A drone carries about 8 kg of petrol in each of two equal tanks, 120 a year. From the tank's inner end at x = 0, centred on a flat floor at z = 0, the pod allows 177 mm of half width and 202 mm of height, shrinking to about 130 and 158 mm at the far end, under an arched roof. The tighter of the two bays is 306 mm long between plate and frame, and a foam pad, 10 mm thick at rest, goes at each end. A bought fitting closes the tank from below at x = 71: a 58 mm flange with a 30 x 4 O-ring, a 24.6 mm spigot and six M4 screws on a 48 mm circle. A 38 mm strap passes over at x = 156. The tank sees 10 g in a hard landing and 50 mbar of vent pressure, and must not leak at any screw.

Petrol, a tapering room and no tolerance for leaks point to a seamless HDPE tank. Rotational moulding makes one in a cheap mould, which suits 120 a year.

The body is 287 mm long, so the two pads are lightly squeezed. It falls from 332 x 194 mm to 240 x 148 mm, with shoulder radii of 110 and 80 mm under the arched roof. It holds about 12 litres, which leaves air above 8 kg of fuel. The wall is 3 mm, and the end edges have 14 mm radii so that it stays even.

The only opening is 26 mm across in the floor, so the spigot stands free and the screws locate the flange. Pins in the mould leave six blind pilot holes, and the wall grows over each as a boss. These are drilled to 5 mm, 8 mm deep, for threaded inserts, so no screw reaches the fuel.

The part in CadQuery (millimetres):

```python
"""Tank. Seamless. Its one opening is in the floor, where flange, hoses and level sensor are reached through the payload hatch."""

import math
import cadquery as cq

TANK_LENGTH = 287
TANK_WALL = 3
TANK_EDGE_R = 14
TANK_BIG, TANK_SMALL = (166, 194, 110), (120, 148, 80)
FLANGE_X = 71
FLANGE_SCREWS = 48
FLANGE_HOLE = 26
TANK_PILOT, TANK_POCKET = (4, 10), (5, 8)  # blind pockets for the inserts: as moulded, and as drilled in one jig with the flange's hole


def blend(a, b, share):
    return tuple(p + (q - p) * share for p, q in zip(a, b))


def circle_of(count, d, start=0):
    return [(d / 2 * math.cos(t), d / 2 * math.sin(t)) for t in (math.radians(start + 360 * k / count) for k in range(count))]


def tank_section(x, more=0):
    """The tank's section at x from its big end, as a sketch across x."""
    half, height, shoulder = blend(TANK_BIG, TANK_SMALL, x / TANK_LENGTH)
    section = (
        cq.Sketch()
        .push([(0, height / 2)])
        .rect(2 * (half + more), height + 2 * more)
        .reset()
        .vertices(">Y")
        .fillet(shoulder + more)
        .reset()
        .vertices("<Y")
        .fillet(TANK_EDGE_R + 6 + more)
        .reset()
    )
    return section.moved(cq.Location((0, 0, x)))


def tank_body(wall=0):
    return (
        cq.Workplane("YZ")
        .placeSketch(tank_section(wall, -wall), tank_section(TANK_LENGTH - wall, -wall))
        .loft(ruled=True)
        .faces("<X or >X")
        .edges()
        .fillet(TANK_EDGE_R - wall)
    )


FLANGE_BOLTS = circle_of(6, FLANGE_SCREWS, 30)


def tank_form(wall=0):
    """Pins in the mould's floor leave blind pilot holes, and the wall grows over each as a boss: no screw reaches the fuel."""
    d, depth = TANK_PILOT
    pins = (
        cq.Workplane("XY", origin=(FLANGE_X, 0, 0))
        .pushPoints(FLANGE_BOLTS)
        .circle(d / 2 + wall)
        .extrude(depth + wall)
    )
    form = tank_body(wall).cut(pins)
    if wall:
        form = (
            form.edges("%CIRCLE")
            .filter(lambda e: abs(e.radius() - d / 2 - wall) < 0.01 and e.Center().z > depth)
            .fillet(wall)
        )
    return form


d, depth = TANK_POCKET
pocket = (
    cq.Workplane("XZ")
    .polyline([(0, 0), (d / 2, 0), (d / 2, depth), (0, depth + 0.3 * d)])
    .close()
    .revolve(360, (0, 0, 0), (0, 1, 0))
)
pockets = cq.Workplane("XY").pushPoints(FLANGE_BOLTS).eachpoint(pocket.val()).translate((FLANGE_X, 0, 0))
opening = cq.Workplane("XY", origin=(FLANGE_X, 0, -1)).circle(FLANGE_HOLE / 2).extrude(TANK_WALL + 2)

result = tank_form().cut(tank_form(TANK_WALL)).cut(opening).cut(pockets)
```
